- Links the outlet of a turbo pump to the customer's rotary pump, which draws 35 to 50 l/min through a hose of 15 mm bore.
- Datum: this part's own sealing face. The pump's lies 3.9 mm in front of it.
- The outlet is a KF16 flange: rim 30 mm across, clamped on a 15° flank. Its centring ring has lips 17 mm across that stand 2 mm into each side.
- The clamp reaches 5.6 mm behind the face, and is 22 mm in the clear behind the rim.
- The hose needs at least 40 mm to grip, and must not foul the clamp.
- Vacuum inside, room air outside. Allow for a sideways tug of 50 N on the hose, 60 mm from the face.
- Yearly need: 150.

One end must be a standard vacuum flange and the other a plain hose tail. Both are round about one axis, so the piece is turned whole from 6061 bar, with no joint between them to leak.

The flange follows KF16: 30 mm rim, 15° back, and a recess of 17.2 by 2.5 mm for the ring's lips. Behind it a 20 mm neck passes the clamp with 1 mm to spare and ends 7 mm from the face. This shoulder stops the hose about 1.4 mm clear of the clamp.

The tail is 15 mm across and 53 mm long, with a 0.8 mm chamfer to start the hose. An 11 mm bore leaves a 2 mm wall. A tug of 50 N at the end bends the tail's root by 50 × 53 / 236 = 11 MPa, and air pressure adds only 0.1 × 7.5 / 2 = 0.4 MPa.

CAD program (OpenSCAD, mm):

```openscad
// Backing tube.

$fn = 96;

KF_D = 30;
KF_RIM = 3;
KF_RECESS = 17.2;
KF_RECESS_D = 2.5;
KF_NECK = 20;
KF_SLOPE = tan(15);
BACKING_D = 15;
BACKING_BORE = 11;
BACKING_L = 60;

// The outline of a KF16 flange with its face at z and its neck that way, from the recess round to the neck.
function kf_flange(z, way) =
    let (back = KF_RIM + KF_SLOPE * (KF_D - KF_NECK) / 2)
    [
        [KF_RECESS / 2, z + way * KF_RECESS_D],
        [KF_RECESS / 2, z],
        [KF_D / 2, z],
        [KF_D / 2, z + way * KF_RIM],
        [KF_NECK / 2, z + way * back]
    ];

bore = BACKING_BORE / 2;
shoulder = 7;
chamfer = 0.8;

module tube() {
    rotate_extrude()
        polygon(concat(
            [[bore, KF_RECESS_D]],
            kf_flange(0, 1),
            [
                [KF_NECK / 2, shoulder],
                [BACKING_D / 2, shoulder],
                [BACKING_D / 2, BACKING_L - chamfer],
                [BACKING_D / 2 - chamfer, BACKING_L],
                [bore, BACKING_L]
            ]
        ));
}

tube();
```
